Inside a hub gear, a coil spring of 14 mm outside diameter pushes a turning clutch away from a fixed bearing cone. We need the seat between spring and cone. The spring may turn with the clutch, so it will slip here, under 10 to 19 N.

Take the cone's flat end as datum. It is 13.95 mm across, on an axle thread of 10.32 mm. The spring comes from the other side, and its last coil should sit about 1.2 mm from the datum. Eight 6.35 mm balls run round the cone on a 10.2 mm radius, centred 2.5 mm behind the datum, so they bulge slightly past it. A 20 mm bore turns around the spring and its seat. The space is greased. Quantity is 20,000 a year.

The load is small and the contact slides, so a moulded PA6 cup does the job and spares steel from rubbing on steel.

Its floor is 1.2 mm thick and rests on the cone. The hole is 0.15 mm larger in radius than the axle thread, so the cap slips over it. A 4 mm high rim, 15.2 mm inside, keeps the 14 mm spring central and away from the turning bore. At 17.6 mm outside, the rim itself clears that bore by 1.2 mm.

The outer corner at the floor has a 1.5 mm radius for the balls: at the datum they reach in to 8.2 mm radius, and a square corner at 8.7 mm would touch them.

Walls are an even 1.2 mm or so, to mould without sinks. Both sides of the rim widen slightly toward the open end, as draft.

The model, in OpenSCAD:

```openscad
/* Spring cap. */

$fn = 96;

AXLE_D = 10.32;
SPRING_CAP_R = 8.8;
SPRING_CAP_L = 4;
SPRING_CAP_WALL = 1.2;

inside = SPRING_CAP_R - SPRING_CAP_WALL;

profile = [
    [AXLE_D / 2 + 0.15, 0],
    [SPRING_CAP_R - 0.1, 0],
    [SPRING_CAP_R, SPRING_CAP_L],
    [inside + 0.05, SPRING_CAP_L],
    [inside, SPRING_CAP_WALL],
    [AXLE_D / 2 + 0.15, SPRING_CAP_WALL],
];

function unit(v) = v / norm(v);

// arc of radius r that rounds the corner p between its neighbours a and b
function fillet(a, p, b, r, steps = 24) =
    let (
        u = unit(a - p),
        v = unit(b - p),
        half = acos(u * v) / 2,
        centre = p + unit(u + v) * r / sin(half),
        first = p + u * r / tan(half) - centre,
        start = atan2(first[1], first[0]),
        sweep = -sign(cross(u, v)) * (180 - 2 * half)
    )
    [for (i = [0 : steps])
        let (t = start + sweep * i / steps)
        centre + r * [cos(t), sin(t)]];

// inner corner, between the floor and the wall
inner_corner = fillet(profile[3], profile[4], profile[5], 0.4);

// outer corner, around the bottom
outer_corner = fillet(profile[0], profile[1], profile[2], 1.5);

module spring_cap() {
    rotate_extrude()
        polygon(concat(
            [profile[0]],
            outer_corner,
            [profile[2], profile[3]],
            inner_corner,
            [profile[5]]
        ));
}

spring_cap();
```
